This piece is the left wall of a benchtop machine's base, and it carries one column of a bridge. Heights are from the bench, lengths from the piece's front end, depths from its outer face.

- End plates, 545 mm apart: M6 clearance holes at depth 11, heights 62 and 88; a 5 mm dowel at height 75.
- Floor sheet, heights 15 to 19: M5 screws from below at depth 21, lengths 25, 95, 275, 475 and 520.
- Deck, 3 mm thick: top at height 128, edge at depth 22; it rests on this piece.
- Column, on the outer face: M6 bolts at lengths 387 and 441, heights 44 and 116; 5 mm dowels at length 414, same heights.
- Cable way: 36 long x 30 high, centred at length 425, height 78.

A runaway head can push the column sideways with 1.2 kN at height 456. We need 200 a year.

Nearly every interface runs the full length or sits on one line, so an extruded 6063-T6 section suits it. The die gives the floor flange, the 8 mm deck ledge and two M6 screw ports in a boss; the saw gives the length.

The wall is 5 mm, but it thickens to 10 mm in two bands where the column bolts on. The sideways push makes 1,200 N x 376 mm about the bolts' middle. Over their 72 mm spacing that is 6.3 kN, or 3.1 kN a bolt, plus 0.3 kN of direct pull. On 10 mm of M6 thread, with half the cylinder counted, it gives 3,400 / 94 = 36 MPa.

The floor flange is 6 mm thick for the M5 threads. End ports are tapped 18 mm deep and dowel holes reamed. The cable way is milled through wall and boss; the ports it interrupts are only used at the ends. The way ends at height 93 and the boss at 93.5, so the way alone would leave a fin 0.5 mm thick and 10 mm deep that would bend and could cut the cables. The boss above the way is therefore milled back from inside to the 5 mm wall, over the way's 36 mm length.

CAD program (FreeCAD, mm):

```python
"""Base side left."""

import math
import FreeCAD as App
import Part
from FreeCAD import Vector

CORE = {3: 2.5, 4: 3.3, 5: 4.2, 6: 5.0}
DOWEL_L = 16
DOWEL_PRESS = 4.98
HALF_W = 343
BASE_Z, DECK_Z, DECK_T, FLOOR_T = 15, 128, 3, 4
FRONT_Y, BASE_L = 15, 545
FLOOR_Z = BASE_Z + FLOOR_T
SIDE_WALL, SIDE_PAD, SIDE_TOP, SIDE_FLANGE = 5, 10, 22, 30
SIDE_GROOVES = (38, 113)
SIDE_PORT_IN, SIDE_BOSS, SIDE_PORT_Z, PORT_THREAD_L = 11, 16.5, (62, 88), 18  # screw ports
FLOOR_SCREW_X, FLOOR_SCREW_Y, FOOT_Y = 322, (40, 290, 535), (110, 490)
HARNESS_Y, HARNESS_Z, HARNESS_WAY = 440, 78, (36, 30)  # from the base into the left column
COLUMN_Y = 429
COLUMN_BOLT_Y = (402, 456)
COLUMN_BOLT_Z = (44, 116)
FACING = {"-z": Vector(0, 0, -1), "-x": Vector(-1, 0, 0), "+y": Vector(0, 1, 0), "-y": Vector(0, -1, 0)}


def grid(us, vs):
    return [(u, v) for u in us for v in vs]


def on(face, level, points):
    """Places on the face that looks that way, with its outward direction; the points give the other two coordinates."""
    k = "xyz".index(face[1])
    return [(Vector(*p[:k], level, *p[k:]), FACING[face]) for p in points]


def drill(shape, places, d, depth):
    return shape.cut([Part.makeCylinder(d / 2, depth, point, outward * -1) for point, outward in places])


def dowel_seat(shape, places, depth=DOWEL_L / 2):
    """A blind hole that grips so much of a dowel."""
    return drill(shape, places, DOWEL_PRESS, depth + 1)


def rounded_box(size, corner, length, radius):
    """A box with its edges of the given length rounded."""
    box = Part.makeBox(*size, corner)
    return box.makeFillet(radius, [e for e in box.Edges if abs(e.Length - length) < 1e-6])


def outline(points):
    """A face in the XZ plane through corners (u, v) or (u, v, radius)."""
    corners, arcs, ends = [Vector(p[0], 0, p[1]) for p in points], [], []
    for k, (corner, point) in enumerate(zip(corners, points)):
        back = (corners[k - 1] - corner).normalize()
        ahead = (corners[(k + 1) % len(corners)] - corner).normalize()
        radius, half = (point[2] if len(point) > 2 else 0), back.getAngle(ahead) / 2
        reach = radius / math.tan(half) if radius else 0
        ends.append((corner + back * reach, corner + ahead * reach))
        if radius:
            middle = corner + (back + ahead).normalize() * (radius / math.sin(half) - radius)
            arcs.append(Part.Arc(ends[-1][0], middle, ends[-1][1]).toShape())
        else:
            arcs.append(None)
    edges = []
    for arc, a, b in zip(arcs, ends, ends[1:] + ends[:1]):
        if arc:
            edges.append(arc)
        if (b[0] - a[1]).Length > 1e-6:
            edges.append(Part.LineSegment(a[1], b[0]).toShape())
    return Part.Face(Part.Wire(edges))


SIDE_DOWEL_Z = sum(SIDE_PORT_Z) / 2


def side_profile():
    """The base side as extruded: u is inward from its outer face."""
    low, high = SIDE_GROOVES
    section = outline([
        (0, BASE_Z, 0.5), (SIDE_WALL, BASE_Z, 0.5), (SIDE_WALL, FLOOR_Z), (SIDE_FLANGE, FLOOR_Z, 0.5), (SIDE_FLANGE, FLOOR_Z + 6, 1), (SIDE_WALL, FLOOR_Z + 6, 2),
        (SIDE_WALL, 35, 1), (SIDE_PAD, 35, 1), (SIDE_PAD, 52, 1), (SIDE_WALL, 52, 1), (SIDE_WALL, 108, 1), (SIDE_PAD, 108, 1), (SIDE_PAD, 121, 1),
        (SIDE_FLANGE, 121, 1), (SIDE_FLANGE, DECK_Z - DECK_T, 0.5), (SIDE_TOP, DECK_Z - DECK_T), (SIDE_TOP, DECK_Z, 0.5),
        (14, DECK_Z), (13, DECK_Z - 1), (12, DECK_Z), (5, DECK_Z, 2), (0, DECK_Z - 5, 2),
        (0, high + 1), (1.5, high + 1), (1.5, high - 1), (0, high - 1), (0, low + 1), (1.5, low + 1), (1.5, low - 1), (0, low - 1)])
    boss_h = SIDE_PORT_Z[1] - SIDE_PORT_Z[0] + 11
    boss = rounded_box((13, BASE_L, boss_h), Vector(SIDE_BOSS - 13, 0, SIDE_DOWEL_Z - boss_h / 2), BASE_L, 3)
    profile = section.extrude(Vector(0, BASE_L, 0)).fuse(boss).removeSplitter()
    return drill(profile, on("-y", 0, grid([SIDE_PORT_IN], SIDE_PORT_Z)), CORE[6], BASE_L)


side = side_profile()
ports = grid([SIDE_PORT_IN], SIDE_PORT_Z)
side = drill(side, on("-y", 0, ports) + on("+y", BASE_L, ports), 6, PORT_THREAD_L)
side = drill(side, on("-x", 0, grid([y - FRONT_Y for y in COLUMN_BOLT_Y], COLUMN_BOLT_Z)), 6, SIDE_PAD)
side = drill(side, on("-x", 0, grid([COLUMN_Y - FRONT_Y], COLUMN_BOLT_Z)), DOWEL_PRESS, SIDE_PAD)
dowel = [(SIDE_PORT_IN, SIDE_DOWEL_Z)]
side = dowel_seat(side, on("-y", 0, dowel) + on("+y", BASE_L, dowel))
side = drill(side, on("-z", FLOOR_Z, grid([HALF_W - FLOOR_SCREW_X], [y - FRONT_Y for y in FLOOR_SCREW_Y + FOOT_Y])), 5, 6)

way_y = HARNESS_Y - FRONT_Y - HARNESS_WAY[0] / 2
way = rounded_box((SIDE_TOP, *HARNESS_WAY), Vector(0, way_y, HARNESS_Z - HARNESS_WAY[1] / 2), SIDE_TOP, 6)
side = side.cut(way)
# above the way the boss is milled back to the wall, or a thin fin would stay
milled = Part.makeBox(SIDE_TOP, HARNESS_WAY[0], 20, Vector(SIDE_WALL, way_y, HARNESS_Z))  # from the way's middle to past the boss's top
side = side.cut(milled)

result = side.removeSplitter()
Part.show(result)
```
